Design the lower half of a clear, reusable shipper for a taped wafer on rings; 10,000 a year. Zero is the ring centre at bench level.

- The ring set, 225 bore x 241 outside x 6 mm, sits with its underside at z = 8. Gloved fingers must get under it.
- Tape spans the bore, underside at z = 13.9. Back it closely, with room for a loose 0.15 mm liner.
- The lid's flange meets yours at z = 12. Its skirt is 290.4 mm square inside, corners R30.2, leaning in 3 degrees. Round R1.8 corner beads at z = 15.4 project 0.8 mm from it.
- Lid bosses land at z = 18.5, radius 129.5, on 28 degree arcs centred on the diagonals.
- The lid folds through 180 degrees about y = 153.5, z = 12, over a 270 mm length.
- In a stack, 8.6 N comes down through the bosses. You stand on the next lid's panel, outside radius 83 and within 260 mm square. Grooves 11 mm wide run along its diagonals to radius 119, and its bosses are hollow from above.

A thin shell is enough for 8.6 N, so the base is 0.5 mm clear PET, thermoformed in one sheet with the lid.

The ring groove has its seat at z = 8. It is 245 mm across at deck level and narrows with 7 degrees of draft to about 242.4 mm, which guides the 241 mm rings in. Inside the bore, ridges at z = 13.5 and a floor at 12.8 back the tape and leave room for the liner.

Four wells, 24 mm wide at the top, cross the groove on the diagonals. They give fingers 7.5 mm under the rings, and their soles are the feet.

The deck is 290 mm square, for 0.2 mm of play in the skirt. Its wall has 3 degrees of draft, with 0.8 mm deep snap grooves at the stiff corners. At the fold, an 11.5 mm deep trough gives the sheet length to flex and reaches the bench, so it steadies the open shell. The front flange runs 11 mm further out as a full-width grip.

The part in CadQuery (millimetres):

```python
"""Base."""

from math import hypot, radians, sin, tan
import cadquery as cq

SHEET = 0.5
FLANGE_Z = 12  # the flanges meet at half the height, so the open lid lies on the bench
WALL_DRAFT, DRAFT, BLEND = 3, 7, 1
DECK_W, DECK_R = 290, 30
FLANGE_W, FLANGE_R, BACK_R, GRIP = 300, 5, 26, 11
SNAP_Z, SNAP_ARC, SNAP_R, SNAP_DEPTH = 15, 20, 2, 0.8  # catches by 0.5, and opens with about 10 N at one of the lid's two front pull tabs
HINGE_L, HINGE_AT, HINGE_W = 270, 150, 5
DECK_Z, SEAT_Z, RIDGE_Z, FLOOR_Z, DECK_EDGE = 18.5, 8, 13.5, 12.8, 1.5
POCKET_D, RIDGE_OD, RIDGE_ID = 245, 220, 188
WELL_W, WELL_REACH = 24, 151
WELL_FROM = 78
BORDER_Z = 22
EDGE = FLANGE_W / 2
FOLD_Y = HINGE_AT + HINGE_W / 2 + BLEND


def lean(height, angle):
    return height * tan(radians(angle))


def round_off(plane, *corners):
    """A closed outline through corners given as x, y and radius; the first one is sharp."""
    points = [cq.Vector(x, y) for x, y, _ in corners]
    outline = plane.moveTo(points[0].x, points[0].y)
    for i in range(1, len(corners)):
        corner, radius = points[i], corners[i][2]
        if not radius:
            outline = outline.lineTo(corner.x, corner.y)
            continue
        back = (points[i - 1] - corner).normalized()
        ahead = (points[(i + 1) % len(points)] - corner).normalized()
        half = back.getAngle(ahead) / 2
        start = corner + back * (radius / tan(half))
        middle = corner + (back + ahead).normalized() * (radius / sin(half) - radius)
        end = corner + ahead * (radius / tan(half))
        outline = outline.lineTo(start.x, start.y).threePointArc((middle.x, middle.y), (end.x, end.y))
    return outline.close()


def flange_blank():
    """All within the trim line as far as the fold, with a full-width grip at the front."""
    front, back = -EDGE - GRIP, HINGE_AT - HINGE_W / 2
    hinge = cq.Workplane(origin=(0, 0, -BLEND)).box(HINGE_L, FOLD_Y, 2 * BORDER_Z, centered=(True, False, False))
    return (
        cq.Workplane(origin=(0, front, -BLEND))
        .box(FLANGE_W, back - front, 2 * BORDER_Z, centered=(True, False, False))
        .edges("|Z and >Y").fillet(BACK_R)
        .edges("|Z and <Y").fillet(FLANGE_R)
        .union(hinge)
        .edges("|Z").edges(">>Y[-2]").fillet(FLANGE_R)  # round notches keep the hinge's ends from tearing
    )


def snap_beads(skin):
    """Four round beads, pressed into the wall at its corners, where it is stiff."""
    r = DECK_R - lean(SNAP_Z - FLANGE_Z, WALL_DRAFT) - SNAP_DEPTH + SNAP_R
    origin, up = (0, 0, 0), (0, 0, 1)
    cap = cq.Workplane().sphere(SNAP_R - skin, angle3=180)
    bead = (
        cq.Workplane("XZ")
        .moveTo(r, 0)
        .circle(SNAP_R - skin)
        .revolve(SNAP_ARC, (0, 0), (0, 1))
        .union(cap.rotate(origin, up, 180).translate((r, 0, 0)))
        .union(cap.translate((r, 0, 0)).rotate(origin, up, SNAP_ARC))
        .rotate(origin, up, 45 - SNAP_ARC / 2)
        .translate((DECK_W / 2 - DECK_R, DECK_W / 2 - DECK_R, SNAP_Z))
    )
    return [bead.rotate(origin, up, turn) for turn in range(0, 360, 90)]


def hinge_bead(skin):
    """The flange with its bead of the hinge."""
    half, depth = HINGE_W / 2 - skin, FLANGE_Z - SHEET - skin
    tip = half - lean(depth, DRAFT)
    return round_off(
        cq.Workplane("YZ", origin=(0, 0, FLANGE_Z)),
        (-FLANGE_W, -BORDER_Z, 0),
        (FLANGE_W, -BORDER_Z, 0),
        (FLANGE_W, 0, 0),
        (HINGE_AT + half, 0, 0),
        (HINGE_AT + tip, -depth, BLEND - skin),
        (HINGE_AT - tip, -depth, BLEND - skin),
        (HINGE_AT - half + lean(-skin, DRAFT), skin, BLEND + skin),
        (-FLANGE_W, skin, 0),
    ).extrude(FLANGE_W, both=True)


def in_well(edge):
    """Whether an edge lies in one of the finger wells, on the diagonals."""
    c = edge.Center()
    return abs(abs(c.x) - abs(c.y)) < WELL_W and hypot(c.x, c.y) < WELL_REACH


def base_form(skin):
    """All that lies under the base's inner face, moved out by skin."""
    sole, seat, floor, ridge, top = (z + skin for z in (SHEET, SEAT_Z, FLOOR_Z, RIDGE_Z, DECK_Z))

    # the deck, drafted and blended into the flange
    foot, near = FLANGE_Z + skin, DECK_W / 2 + BLEND
    grow = skin * lean(1, 45 - WALL_DRAFT / 2)
    outline = cq.Sketch().rect(DECK_W + 2 * grow, DECK_W + 2 * grow).vertices().fillet(DECK_R + grow)
    deck = cq.Workplane(origin=(0, 0, foot)).placeSketch(outline).extrude(DECK_Z - FLANGE_Z, taper=WALL_DRAFT)
    form = (
        hinge_bead(skin)
        .union(deck)
        .faces(">Z").edges().fillet(DECK_EDGE + skin)
        .edges(cq.selectors.BoxSelector((-near, -near, foot - 0.01), (near, near, foot + 0.01)))
        .fillet(BLEND - skin)
    )

    # a groove for the rings, round a floor that backs liner, tape and wafer
    side = skin * lean(1, 45 - DRAFT / 2)
    outer, inner, step = POCKET_D / 2 - side, RIDGE_OD / 2 + side, RIDGE_ID / 2
    pocket = round_off(
        cq.Workplane("XZ"),
        (0, floor, 0),
        (step - DECK_EDGE, floor, BLEND - skin),
        (step, ridge, 2 * BLEND + skin),
        (inner, ridge, 2 * BLEND + skin),
        (inner + lean(ridge - seat, DRAFT), seat, BLEND - skin),
        (outer - lean(top - seat, DRAFT), seat, BLEND - skin),
        (outer, top, 2 * BLEND + skin),
        (outer + 5, top, 0),
        (outer + 5, BORDER_Z, 0),
        (0, BORDER_Z, 0),
    ).revolve(360, (0, 0), (0, 1))

    # four finger wells: the feet, which in a stack stand over the bosses
    wells = (
        cq.Workplane(origin=(0, 0, top + 1))
        .polarArray((WELL_FROM + WELL_REACH) / 2, 45, 360, 4)
        .slot2D(WELL_REACH - WELL_FROM - 2 * side, WELL_W - 2 * side)
        .extrude(sole - top - 1, taper=DRAFT)
    )
    form = (
        form.cut(pocket)
        .cut(wells)
        .edges()
        .filter(lambda e: in_well(e) and e.BoundingBox().zmin > sole + BLEND)
        .sort(lambda e: (e.Center().y, e.Center().x))
        .fillet(BLEND + skin)
        .edges()
        .filter(lambda e: in_well(e) and abs(e.Center().z - sole) < 0.01)
        .fillet(3 * BLEND - skin)
    )
    for bead in snap_beads(skin):
        form = form.cut(bead)
    return form


over = base_form(0)
under = base_form(-SHEET)

result = flange_blank().intersect(over).cut(under)
```
